We need 1,500 lifting screws a year for a router table. Each hangs in a 6902 bearing (15 mm bore, 7 mm wide, inner ring 19.2 mm outside) and must not leave it. Depths are below the worktop:
- A loose dial, 5 mm thick with a 20 mm bore, lies with its top at 0.8 mm. It turns with the screw, but a finger can reset it. Its 20 ticks mean 0.1 mm of lift each.
- The surrounding hole is 25 mm from 6.3 to 10 mm.
- Bearing from 10 to 17 mm; a 25 mm hole from 17 to 20.5 mm; a 15.5 mm hole from 20.5 to 30 mm.
- A 6 mm brass lock pin presses 25 mm down, 7 mm from the axis.
- The nut's thread works between 53 and 140 mm.

A 6 mm hexagon crank drives it from above. Load is 120 N including friction, and the screw must not run down by itself. Wood dust and damp.

Twenty ticks of 0.1 mm set a 2 mm lead. The pin fixes a 14 mm shank, and at that size the lead angle is about 2.8°, well below the 8.5° friction angle at 0.15, so the load can't turn it.

I turn it from stainless 303, which needs no coating on its thread. The 140 mm length covers the nut's lowest place. The thread starts 45 mm from the top, so the pin meets plain metal.

From the top come a 19.9 mm head for the dial, with a groove for an O-ring that drags it round, and a 24 mm collar that the dial lies on. A 19.2 mm shoulder rests on the bearing's inner ring alone. The journal is 15.01 mm for a light press, and a 12 mm groove below takes a clip. The 6.1 mm hexagon socket is broached 9 mm deep, with a drilled hole beneath for chips. That hole is drilled first, 6.2 mm wide and 13 mm deep from the top. A 6 mm hole would be narrower than the hexagon's flats, and 1 mm of it beneath the socket would hold 28 mm³, while the broach would cut 36 mm³ of metal. At 6.2 mm the broach cuts only 20 mm³, and the 4 mm beneath the socket hold 121 mm³.

The model, in CadQuery:

```python
"""Lead screw."""

import math

import cadquery as cq

PLATE_T = 10
DIAL_T = 5
DIAL_SINK = 0.8  # dial and lead screw stay under the plate's face, out of the work's way, also in a plate that is rolled thin
LEAD_D = 14
LEAD_L = 140
LEAD_HEAD = 20
COLLAR_D = 24
COLLAR_T = 2
O_GROOVE_D = 17.6
O_GROOVE_W = 2
JOURNAL = 15
BEARING_T = 7
INNER_RING = 19.2
CLIP_D = 12
CLIP_T = 1.3
BEARING_Z = DIAL_SINK - PLATE_T  # these three from the top of the lead screw
CLIP_Z = BEARING_Z - BEARING_T - 0.2
JOURNAL_END = CLIP_Z - CLIP_T - 1.5
BEARING_PRESS = 0.01
HEX, SOCKET_DEEP = 6, 9

steps = [(LEAD_HEAD - 0.1, 0, -DIAL_T), (COLLAR_D, -DIAL_T, -DIAL_T - COLLAR_T), (INNER_RING, -DIAL_T - COLLAR_T, BEARING_Z),
         (JOURNAL + BEARING_PRESS, BEARING_Z, JOURNAL_END), (LEAD_D, JOURNAL_END, -LEAD_L)]
screw = cq.Workplane("XY")
for d, high, low in steps:
    screw = screw.union(cq.Workplane("XY", origin=(0, 0, low)).circle(d / 2).extrude(high - low))
screw = screw.faces("<Z").edges().chamfer(1.5)
for d, z, wide in ((O_GROOVE_D, (O_GROOVE_W - DIAL_T) / 2, O_GROOVE_W), (CLIP_D, CLIP_Z, CLIP_T + 0.05)):
    screw = screw.cut(cq.Workplane("XY", origin=(0, 0, z - wide)).circle(JOURNAL).circle(d / 2).extrude(wide))

socket = cq.Workplane("XY").polygon(6, (HEX + 0.1) / math.cos(math.pi / 6)).extrude(-SOCKET_DEEP)
result = (
    screw
    .cut(socket)
    .faces(">Z").workplane(origin=(0, 0, 0))
    .hole(HEX + 0.2, SOCKET_DEEP + 4)  # wider than the socket's flats, with room for the broach's chips
)
```
